Four of these level members tie the corner posts of a wheeled machine cabinet along its length, two at the bottom and two under the table. Each fits between posts 880 mm apart and lies flush with the end of a 700 mm post; the opening left between upper and lower members must be 580 mm high. Die-cast corner brackets and the table are held by M6 hammer nuts that need an 8 mm slot, along the middle of the upper and lower faces and 15 mm above and below mid-height on the inner face. Allow for 750 N at mid-span, half the machine's weight, in a dry workshop. We need 480 a year.

The 700 mm post less the 580 mm opening leaves 60 mm for each of two rails, so I take a 30 x 60 mm extruded profile in 6063-T6 and stand it on edge. It has slots in all the places asked for: one in each narrow face and two in each wide face, 15 mm either side of the middle. Behind its 2.2 mm lips each slot widens to 16 mm, so a hammer nut can turn.

The section's second moment on edge is about 250,000 mm⁴. Treated as simply supported, 750 N at mid-span bends it 750 x 880³ / (48 x 70,000 x 250,000) = 0.6 mm, with about 20 MPa of stress.

The rail is only sawn to 880 mm and anodised clear. The brackets grip the slots, so the ends need no threads and the 6.8 mm cores stay plain.

The part in build123d (millimetres):

```python
"""Long rail, drawn on end: z runs along its length, and x points up once it lies in the cabinet."""

from build123d import *

SIDES = (-1, 1)
UP = (0, 0, 1)
TABLE_L = 1000
CELL_PITCH, SLOT_W, SLOT_LIP, CORE_D = 30, 8, 2.2, 6.8  # 30 x 60 profile with 8 mm slots
LONG_RAIL = TABLE_L - 4 * CELL_PITCH


def spots(points, way):
    """Places on a face, each with its z pointing out of the face."""
    return [Location(Plane(point, z_dir=way)) for point in points]


HANGING = (Align.CENTER, Align.CENTER, Align.MAX)


def outline(corners, plane=Plane.XY):
    """A sketch through corners (u, v) or (u, v, radius)."""
    with BuildSketch(plane) as sketch:
        Polygon(*[corner[:2] for corner in corners], align=None)
        for u, v, radius in (corner for corner in corners if len(corner) == 3):
            fillet(sketch.vertices().sort_by_distance((u, v, 0))[0], radius)
    return sketch.sketch


def prism_z(corners, z0, z1, mode=Mode.ADD):
    extrude(outline(corners, Plane.XY.offset(z0)), amount=z1 - z0, dir=UP, mode=mode)


def bore(places, d, depth):
    with Locations(*places):
        Cylinder(d / 2, depth, align=HANGING, mode=Mode.SUBTRACT)


def profile_section():
    """Outline and middle void of the 30 x 60 profile, as corner lists."""
    half, flank = CELL_PITCH / 2, [(SLOT_W / 2, 0), (SLOT_W / 2, SLOT_LIP), (8, SLOT_LIP), (8, 5.5), (4.5, 9)]
    slot = [(-a, deep) for a, deep in flank] + flank[::-1]
    side = ([(-CELL_PITCH, -half, 2)] + [(x + a, deep - half) for x in (-half, half) for a, deep in slot]
            + [(CELL_PITCH, -half, 2)] + [(CELL_PITCH - deep, a) for a, deep in slot])
    void = [(5, -13), (5, -8.5), (9, -4.5), (9, 4.5), (5, 8.5), (5, 13)]
    return [half_turn + [(-c[0], -c[1], *c[2:]) for c in half_turn] for half_turn in (side, void)]


def profile(length):
    rim, void = profile_section()
    prism_z(rim, 0, length)
    prism_z(void, 0, length, Mode.SUBTRACT)
    bore(spots([(side * CELL_PITCH / 2, 0, length) for side in SIDES], UP), CORE_D, length)


with BuildPart() as rail:
    profile(LONG_RAIL)

result = rail.part
```
